- Joins a robot arm's first joint to the carriage beam.
- Datum: the beam's front face, on the arm's axis; sizes in mm.
- Beam: 22 thick, 30 bore, six M6 screws from behind on a 64 circle.
- Joint: its 74.96 body enters from the front and stops with an 80 collar at 126.5. Eleven M3 radial threads lie at 111.5, at 30° steps with one left out.
- The joint's motor reaches back to 67; a coil of its lead needs 40 more. A 6 cable comes through the beam on the axis.
- From 107 on, a cover band of 82 bore passes over the part. Up to there the part shows, in a hole of 85.6.
- Loads: 95 Nm bending at the beam, 120 Nm twist.
- Wiped with disinfectant. 200 a year.

Everything here is round about one axis, so the root is a turned aluminium cup. Its 29.96 mm spigot, 4 mm long, centres it in the beam, and a 20 mm bore lets the cable in.

The floor is 20 mm thick. That holds 13 mm of M6 thread without breaking through, and leaves 47 mm behind the motor for the coil. Bending loads the worst bolt with 4 × 95 / (6 × 0.064) = 1.0 kN.

The visible part is 85 mm across with a 5 mm wall. From 107 to 126.5 mm it steps down to 81 mm, so the band clears it. That sleeve is the weakest section, 3 mm thick with eleven countersunk holes, yet bending gives only about 10 MPa there. The twist puts 120 / 0.0375 / 11 = 290 N on each M3 screw.

The 75 mm bore has a lead-in for the joint. Visible edges are broken 0.3 mm so that the paint holds on them.

The model, in CadQuery:

```python
"""Arm root."""

import cadquery as cq

PITCH = 1  # M6
CLEAR = 3.4  # M3
SUNK_HEAD = 2.24  # ISO 10642 head over thread diameter
LEAD_IN, EDGE_BREAK = 0.4, 0.3
SLIP = 0.04
ROOT_PILOT = 30
ROOT_PCD = 64
SHELL_FRONT = -111
BASE_SEAM = -218
BIG = 42.5  # radius of the large joints
BAND_WALL = 1.5
SLEEVE_PLAY = 1

skin = 2 * BIG
band, out_edge, seat, collar = 33, 11.5, 75, 2
link_screw, link_angles, in_screws = 3, range(30, 360, 30), -17
in_edge = out_edge - band
sleeve = skin - 2 * BAND_WALL - SLEEVE_PLAY
sunk = sleeve / 2 - 0.25  # radius at which the link screws' heads lie

ROOT_LONG = SHELL_FRONT - BASE_SEAM
pilot = ROOT_PILOT - SLIP
end = ROOT_LONG - in_edge - collar

# (diameter, z) corners of the half section
profile = [
    (20, -4), (pilot - 2 * LEAD_IN, -4), (pilot, LEAD_IN - 4), (pilot, 0),
    (skin - 2 * EDGE_BREAK, 0), (skin, EDGE_BREAK),
    (skin, ROOT_LONG - EDGE_BREAK), (skin - 2 * EDGE_BREAK, ROOT_LONG),
    (sleeve, ROOT_LONG), (sleeve, end - LEAD_IN), (sleeve - 2 * LEAD_IN, end),
    (seat + 2 * LEAD_IN, end), (seat, end - LEAD_IN), (seat, 20), (20, 20),
]
piece = (
    cq.Workplane("XZ")
    .polyline([(d / 2, z) for d, z in profile])
    .close()
    .revolve(360, (0, 0), (0, 1))
)

# A blind tapped hole, drilled three pitches deeper than its thread.
size, thread = 6, 13
core = size - PITCH
depth = thread + 3 * PITCH
tapped = (
    cq.Workplane("XZ")
    .polyline([
        (0, -0.5), (size / 2, -0.5), (size / 2, thread), (core / 2, thread),
        (core / 2, depth), (0, depth + 0.3 * core),
    ])
    .close()
    .revolve(360, (0, 0), (0, 1))
    .translate((ROOT_PCD / 2, 0, 0))
)
for angle in range(0, 360, 60):
    piece = piece.cut(tapped.rotate((0, 0, 0), (0, 0, 1), angle))

# The countersunk holes by which the sleeve is screwed to its half of an actuator.
z = ROOT_LONG + in_screws - in_edge
outside = sleeve / 2
sink = SUNK_HEAD * link_screw + sleeve - 2 * sunk
sunk_hole = (
    cq.Workplane("XZ")
    .polyline([
        (outside + 0.5, z), (outside + 0.5, z + sink / 2), (outside, z + sink / 2),
        (outside - (sink - CLEAR) / 2, z + CLEAR / 2),
        (outside - 5.5, z + CLEAR / 2), (outside - 5.5, z),
    ])
    .close()
    .revolve(360, (0, z), (1, z))
)
for angle in link_angles:
    piece = piece.cut(sunk_hole.rotate((0, 0, 0), (0, 0, 1), angle))

result = piece
```
